The touchscreen of our lobby robot sits on the end of a level aluminium tube, 38.1 mm outside and 25.4 mm inside. The tube's end has four M4 threads on a 31.75 mm circle, at 45 degrees to the vertical. The screen's printed nylon housing butts on it with a floor 4.76 mm thick. I need the part that goes between the screw heads and that floor, so that the nylon isn't crushed.

It lies in a round pocket 43 mm across, on the tube's axis. The screen's leads come through the tube, and a video plug of 22 × 11 mm has to pass, long side level. For them the floor has a level slot of 24 × 13 mm with 3 mm corners, and for the screws four 4.5 mm holes. The worst load is a guest pushing 50 N on the screen's corner, 173 mm from the axis. Indoors, 50 a year.

The push gives 50 × 0.173 = 8.7 N m, about 150 N on the hardest-worked screw. The tightening matters more. At 1.5 kN, a bare M4 head would press some 66 MPa into the nylon, which is too much. With a stiff plate under all four heads, the floor is squeezed over the tube's whole end face instead, at about 10 MPa.

So it is a disc of 4.76 mm 6061-T6, 42 mm across: wider than the tube, and half a millimetre clear of the pocket all round. The opening is a 24 × 13 mm slot with 3 mm corners. It passes the plug and still lies inside the tube's 25.4 mm bore, so the tube's end doesn't narrow it. Leads coming out of the tube do meet a step where the floor begins, up to 6.2 mm above and below the slot, so the plug has to be guided in. A round hole to match the bore would leave less than 1 mm beside the screw holes.

The profile is laser-cut. Only 2.8 mm of metal remains between slot and screw holes, so the four 4.5 mm holes are drilled in a jig afterwards. Tumbling takes off the edges that could cut a lead.

The part in CadQuery (millimetres):

```python
"""Clamp plate. Spreads the screen tube's screws over the plastic."""

import math
import cadquery as cq

PLATE = 4.76
CLEAR = {3: 3.4, 4: 4.5, 5: 5.5}  # clearance holes, ISO 273 medium
TUBE_D = 38.1
TUBE_BORE = 25.4
TUBE_PCD = (TUBE_D + TUBE_BORE) / 2
TUBE_SCREWS = [(TUBE_PCD / 2 * math.cos(a), TUBE_PCD / 2 * math.sin(a)) for a in map(math.radians, range(45, 405, 90))]
PLUG_SLOT = (24, 13, 3)
CLAMP_D = 42.0


def tube_holes(depth):
    """The way for the leads, and the screw holes, where a plate meets a tube's end."""
    length, width, radius = PLUG_SLOT
    way = cq.Workplane("XY").rect(length, width).extrude(depth).edges("|Z").fillet(radius)
    screws = cq.Workplane("XY").pushPoints(TUBE_SCREWS).circle(CLEAR[4] / 2).extrude(depth)
    return way.union(screws)


plate = cq.Workplane("XY").circle(CLAMP_D / 2).extrude(PLATE).cut(tube_holes(PLATE))

result = plate
```
